- Frames the hand-guiding button at the tool end of a robot arm and shows the arm's status lights. One per arm, 500 a year.
- Datum: the outer surface of the plastic cap that carries it. The cap is 2.5 mm thick with a Ø34 hole.
- A label round it has a Ø41.6 opening.
- Button: a soft rubber key of Ø14 pokes out through the middle. Its Ø18 brim seals against a flat face at +2.
- Circuit board: Ø32, its top at −4, carrying the switch and six lamps. Two 2.2 mm self-tapping screws, 23 mm apart, come up through it. The board squeezes the key's skirt upward.
- The lamps must be visible from outside, but the board should not be.
- Load: a thumb's push, many times a day. Splashes, 0 to 50 °C.

The part has to pass light, hide the board and take daily pushes, so it is moulded in smoked polycarbonate. At 500 a year a small mould still makes sense, since one shot forms the rim, the light window and the screw bosses.

A Ø33.9 skirt drops into the cap's hole, where it is glued. A Ø41 rim rests on the cap's surface and fits inside the label. From the rim the top slopes up to 4 mm, so hands slide over it.

The top wall is 2 mm thick, and its underside at +2 is the flat face for the key's brim. The opening is Ø14.4 to 14.6, which guides the key without binding.

Two bosses reach down to −4 and set the board's height, and so the squeeze on the key. They have 1.9 mm holes for the self-tapping screws, as polycarbonate wants about 0.85 × 2.2 = 1.9 mm. That leaves 1.1 mm of wall at their ends. Holes of 1.7 mm would leave 1.2 mm, but at 0.77 of the screw they are too tight: the lasting hoop stress could crack the bosses in time. The skirt's inside, the bosses and the opening taper slightly to leave the mould.

The model, in build123d:

```python
"""Button bezel."""

import math
from functools import cache
from build123d import *

CAP_WALL = 2.5
BEZEL_RADIUS, BEZEL_HEIGHT, BEZEL_SEAT, BEZEL_WALL = 20.5, 4, 17, 2
KEY_RADIUS = 7
BUTTON_SCREW_RADIUS = 11.5
BUTTON_BOARD_DROP = 4


def polar(radius, angle, z=0.0):
    return Vector(radius * math.cos(math.radians(angle)), radius * math.sin(math.radians(angle)), z)


def around(radius, angles, z, down=False):
    return [Pos(polar(radius, a, z)) * Rot(180 * down, 0, 0) for a in angles]


def corners(profile):
    """The points of a half section (r, z); a third number is a chamfer at that corner."""
    out = []
    for before, (r, z, *chamfer), after in zip([profile[-1], *profile], profile, [*profile[1:], profile[0]]):
        for other in (before, after) if chamfer else ():
            share = chamfer[0] / math.dist((r, z), other[:2])
            out.append((r + (other[0] - r) * share, z + (other[1] - z) * share))
        out += [] if chamfer else [(r, z)]
    return out


def half_section(profile):
    return Face(Wire.make_polygon([(r, 0, z) for r, z in corners(profile)]))


def turned(profile):
    return Solid.revolve(half_section(profile), 360, Axis.Z)


def ring_profile(inner, outer, z0, z1, *chamfer):
    inside = chamfer if inner else ()
    return [(inner, z0, *inside), (outer, z0, *chamfer), (outer, z1, *chamfer), (inner, z1, *inside)]


def rod(radius, z0, z1):
    return turned(ring_profile(0, radius, z0, z1))


@cache
def make_button_bezel():
    """Smoked: the status lamps shine through it. z = 0 is the cap's outer surface."""
    seat, ceiling = BEZEL_SEAT - 0.05, BEZEL_HEIGHT - BEZEL_WALL
    with BuildPart() as bezel:
        revolve(half_section([(KEY_RADIUS + 0.2, ceiling), (seat - BEZEL_WALL, ceiling, 0.8), (seat - BEZEL_WALL + 0.2, -CAP_WALL), (seat, -CAP_WALL, 0.3), (seat, 0),
                              (BEZEL_RADIUS, 0), (BEZEL_RADIUS, 1.4), (seat - 1, BEZEL_HEIGHT), (KEY_RADIUS + 0.3, BEZEL_HEIGHT)]), Axis.Z)
        with Locations(*around(BUTTON_SCREW_RADIUS, (0, 180), 0)):
            add(turned([(0, ceiling + 0.5), (2.2, ceiling + 0.5), (2.05, -BUTTON_BOARD_DROP), (0, -BUTTON_BOARD_DROP)]))
            add(rod(0.95, -BUTTON_BOARD_DROP, ceiling), mode=Mode.SUBTRACT)  # for a 2.2 mm screw: a tighter hole could crack the boss
    return bezel.part


result = make_button_bezel()
```
